Each of the four lifting screws in an AGV turns in a ball bearing, which sits in a round housing. Something must hold the bearing's outer ring down in that housing. Heights are from the housing's top face.

- Bearing: 52 mm outside, its top flush with the housing. The inner ring, up to 39 mm across, turns.
- Housing: 90 mm across, with four through holes for M6 screws on a 77 mm circle. The screws go on into the base below.
- A gear hub of 42 mm diameter rises from the bearing and turns. The gear's teeth, 115 mm across, begin 12 mm up.
- When the lift is driven down onto its stops, the bearing pushes up with 7 kN.
- Four per machine, 800 a year.

Normally the load presses the bearing into its housing. The cover works lightly when the machine is hoisted by its deck, and hardest when the lift runs onto its lower stops. That last case sets the thickness. The bearing's rim pushes up 14 mm inside the screw circle: 7,000 x 14 N mm, spread over 154 mm of circumference, bends a 6.35 mm plate to about 95 MPa. With 3 mm sheet it would be over 400 MPa, and S235 would yield.

The hole is 46 mm. It overlaps the outer ring by 3 mm all round and leaves 2 mm round the turning hub. The outside is 98 mm. Four 6.6 mm holes take button-head screws, whose heads end 2.3 mm under the gear.

A flat ring like this needs only laser cutting and zinc plating.

The part in CadQuery (millimetres):

```python
"""Bearing cover."""

import cadquery as cq

WEB_T = 6.35
CLEAR = {3: 3.4, 4: 4.5, 5: 5.5, 6: 6.6, 8: 9, 10: 11, 12: 13.5}
BEARING_SHOULDER_D = 46
HOUSING_FLANGE = 90
HOUSING_CIRCLE = 77

outside = HOUSING_FLANGE + 8
inside = BEARING_SHOULDER_D
thickness = WEB_T
screw_d = CLEAR[6]

result = (
    cq.Workplane("XY")
    .circle(outside / 2)
    .circle(inside / 2)
    .extrude(thickness)
    .faces(">Z")
    .workplane(origin=(0, 0, 0))
    .polarArray(HOUSING_CIRCLE / 2, 0, 360, 4)
    .hole(screw_d)
)
```
